To count a motor's turns, we need a part on its rear shaft that interrupts a light barrier at least ten times a turn, at up to 7,650 rpm.

Heights are from the face of the circuit board behind the motor. The shaft is 2.3 mm, knurled, and ends at 8.5 mm. The barrier's fork is 7.2 mm high. Its gap is 3.4 mm wide, centred on a radius of 11.95 mm, with its floor at 2.5 mm; its inner arm starts at 6.2 mm radius. A connector on the board is 2.6 mm high and also lies under the path. Nothing limits it above, up to 11 mm.

The light is infrared. Air and some mist reach it. Make 100,000 a year.

The fork opens away from the board, so the shutter has to hang into it from above: a cup, with its floor over the fork and its rim cut into fingers. I mould it in acetal blackened with carbon black, which blocks infrared; many black dyes let it through.

The wall is 1.1 mm thick at 12.5 mm outer radius, in the middle of the gap. It curves and the fork is straight, so the least room is about 0.6 mm, at the inner arm's corners. Sixteen slots, 2 mm wide, leave fingers of about 2.7 mm and give 16 pulses a turn, or 2 kHz at full speed. The slots run from the rim to 0.8 mm above the fork.

The rim ends 3.5 mm above the board, so it clears the fork's floor by 1 mm and the connector by 0.9 mm.

Height is set by the part itself: the bore is blind, and its floor stops on the shaft's end. The hub is longer than the cup, for 7.2 mm of bore, 0.08 mm tight on the shaft.

The part in build123d (millimetres):

```python
"""Encoder cup, drawn upside down: z = 0 is the outer face of its floor, 9.7 mm above the board, and z points to the board."""

from math import radians, tan
from build123d import *

DRAFT = 1
LEAD_IN = 0.3
ROTOR_SHAFT_D = 2.3
CUP_R = 12.5
CUP_H = 6.2
CUP_FLOOR = 1.5
CUP_WALL = 1.1
CUP_HUB_D = 5.4
FINGERS = 16
SLOT_W = 2
CUP_HUB_H, CUP_BORE_FLOOR = 8.4, 1.2  # the shaft's end is the stop of the blind bore
CUP_SLOT_Z = CUP_FLOOR + 0.2


def turned(points):
    """Half section (radius, height), ready to be revolved about z."""
    with BuildSketch(Plane.XZ) as half:
        Polygon(*points, align=None)
    return half.sketch


def extrude_drafted(part, amount, angle, mode=Mode.ADD):
    """Extrudes the part's last sketch with draft: it narrows by a positive angle, and widens by a negative one."""
    prisms = []
    for face, plane in zip(part.pending_faces, part.pending_face_planes):
        way = plane.z_dir * amount
        prism = Solid.extrude(face, way)
        sides = [side for side in prism.faces() if abs(side.normal_at().dot(plane.z_dir)) < 0.5]
        prisms.append(prism.draft(sides, Plane(plane.origin, z_dir=way), angle))
    part.pending_faces, part.pending_face_planes = [], []
    add(prisms, mode=mode)


lean = CUP_H * tan(radians(DRAFT))
with BuildPart() as cup:
    revolve(turned([(0, 0), (CUP_R - lean / 4, 0), (CUP_R, CUP_SLOT_Z), (CUP_R - lean, CUP_H), (CUP_R - CUP_WALL, CUP_H), (CUP_R - CUP_WALL - lean, CUP_FLOOR),
                    (CUP_HUB_D / 2, CUP_FLOOR), (CUP_HUB_D / 2 - lean, CUP_HUB_H), (0, CUP_HUB_H)]), Axis.Z)
    fillet(cup.edges().filter_by(GeomType.CIRCLE).group_by(Axis.Z)[0], 0.8)
    with BuildSketch(Plane.XY.offset(CUP_SLOT_Z)):
        with PolarLocations(CUP_R - CUP_WALL / 2, FINGERS):
            Rectangle(3 * CUP_WALL, SLOT_W)
    extrude_drafted(cup, CUP_H, -DRAFT, Mode.SUBTRACT)
    with Locations((0, 0, CUP_HUB_H)):
        CounterSinkHole((ROTOR_SHAFT_D - 0.08) / 2, ROTOR_SHAFT_D / 2 + LEAD_IN, CUP_HUB_H - CUP_BORE_FLOOR, 90)

result = cup.part
```
